Close the underside of a water manifold in a pool cleaner. It sees up to 2.1 bar and is never opened again. 60,000 a year; chlorinated water.

Datum: centre of the 57 mm debris opening, z = 0 at the manifold's lower face.
- Main chamber: x −79 to −39, y ±23, with an arm (x −79 to −65) to y 59, a bay to x −86 and a snout to x −18.5. Walls 2.5 mm. An inner web, 2 mm thick, runs along y 0 from x −46 to −31 and ends at z 1.6.
- Second chamber: x 21 to 49, y ±11.
- Screws of 4.2 mm pass up at (−25, −29), (25, −29) and (25, 29).
- Jets stand above the opening's edge at 0°, 165° and 195°, radius 25. Rising debris must not hang under them; keep a 41 mm circle clear.
- The tray's floor lies at z −2. Below it is a hollow, x −74 to −41 and y −48 to 64 at z −11.

A permanent pressure joint suggests a weld, so the cover is moulded in ASA, which also stands the pool water.

The plate is 2 mm thick and fills the gap above the tray. It follows both chambers and carries an 86 mm round flange that takes in the three screws. Pads 1.6 mm high fit inside the chamber walls, so the weld runs along their sides as well as under the walls. The main pad also meets the inner web.

The wide chamber spans 41 mm between walls. Without ribs, a strip of plate and pad across that span would see 0.75 × 0.21 × 41² / 3.6² = 20 MPa at 2.1 bar, too much for years of creep. Four ribs, 9 mm deep and 8 mm apart, hang into the hollow and bring it to about 6 MPa. They shorten from 44 to 36 mm toward their tips.

Under each jet a 2 mm thick ramp, 7 mm high, slopes from the wall to the jet's inner edge and leads debris past it.

CAD program (CadQuery, mm):

```python
"""Manifold cover. The debris opening's centre, the brief's datum, lies at x = 37 here; z = 0 is the manifold's lower face."""

import math
import cadquery as cq

WALL = 2.5
DRAFT = 0.75
CLEAR_D = 4.6
INLET_D = 57
TUBE_X = 37
COVER_T, COVER_D, COVER_PAD = 2, 86, 1.6
COVER_RIBS = (-35, -27, -19, -11)
COVER_RIB_H = 9
PLENUM = [(-49, -17), (-36, -23), (-14, -23), (-2, -15), (6, -15), (18.5, -10), (15.4, 0), (18.5, 10), (6, 15), (-2, 15), (-14, 23), (-28, 23), (-28, 59), (-42, 59), (-42, 21), (-49, 17)]
PLENUM_RADII = [3, 12, 12, 4, 6, 4, 18, 4, 6, 4, 8, 1, 5, 5, 1, 3]
POCKET, POCKET_RADII = [(58, -6.5), (67, -11), (86, -11), (86, 11), (67, 11), (58, 6.5)], [5, 6, 3, 3, 6, 5]
TWIN_TURNS = (165, 195)
SINGLE_TURNS = (0,)
RAMP_H = 7
MANIFOLD_SCREWS = [(12, -29), (62, -29), (62, 29)]


def slope(length, angle=DRAFT):
    return length * math.tan(math.radians(angle))


def plan(corners, radii, z=0, inset=0):
    """A polygon with round corners at height z, its sides moved in by inset (corners counter-clockwise)."""
    points = [cq.Vector(x, y, z) for x, y in corners]
    bends = []
    for before, here, after, radius in zip(points[-1:] + points, points, points[1:] + points[:1], radii):
        u, v = (here - before).normalized(), (after - here).normalized()
        here = here + cq.Vector(-u.y - v.y, u.x + v.x, 0) * (inset / (1 + u.dot(v)))
        radius = max(radius - math.copysign(1, u.cross(v).z) * inset, 0.4)
        half = u.getAngle(v) / 2
        leg = radius * math.tan(half)
        bends.append([here - u * leg, here + (v - u).normalized() * (radius / math.cos(half) - radius), here + v * leg])
    edges = []
    for bend, following in zip(bends, bends[1:] + bends[:1]):
        edges.append(cq.Edge.makeThreePointArc(*bend))
        edges.append(cq.Edge.makeLine(bend[-1], following[0]))
    return cq.Wire.assembleEdges(edges)


CHAMBERS = [(PLENUM, PLENUM_RADII), (POCKET, POCKET_RADII)]

# a flange that takes in the three screws
cover = (
    cq.Workplane("XY", origin=(TUBE_X, 0, 0))
    .circle(COVER_D / 2)
    .circle(INLET_D / 2 - 0.2)
    .extrude(-COVER_T)
)
for corners, radii in CHAMBERS:
    cover = cover.union(cq.Workplane("XY").add(plan(corners, radii)).toPending().extrude(-COVER_T))
cover = cover.cut(cq.Workplane("XY").pushPoints(MANIFOLD_SCREWS).circle(CLEAR_D / 2).extrude(-COVER_T))

for corners, radii in CHAMBERS:  # pads that fill the chambers' mouths: they are welded along their sides as well as under the walls
    pad = cq.Solid.makeLoft(
        [plan(corners, radii, 0, WALL), plan(corners, radii, COVER_PAD, WALL + slope(COVER_PAD))], True
    )
    cover = cover.union(cq.Workplane(obj=pad))

# ribs that hang into the hollow below the tray's floor carry the widest span: 6 MPa at 2.1 bar
half = -PLENUM[1][1] - 1
for x in COVER_RIBS:
    rib = (
        cq.Workplane("XY", origin=(x, 0, -COVER_T))
        .rect(2.2, 2 * half)
        .workplane(offset=-COVER_RIB_H)
        .rect(1.9, 2 * (half - 4))
        .loft(ruled=True)
    )
    cover = cover.union(rib)

# a ramp under each jet leads debris past it
wall = INLET_D / 2 - 0.4
ramp = (
    cq.Workplane("XY", origin=(0, 0, -COVER_T))
    .moveTo(wall - RAMP_H / 2, 0)
    .rect(RAMP_H, 2)
    .workplane(offset=-RAMP_H)
    .moveTo(wall - 0.65, 0)
    .rect(1.1, 1.7)
    .loft(ruled=True)
)
for turn in (*TWIN_TURNS, *SINGLE_TURNS):
    cover = cover.union(ramp.rotate((0, 0, 0), (0, 0, 1), turn).translate((TUBE_X, 0, 0)))

result = cover
```
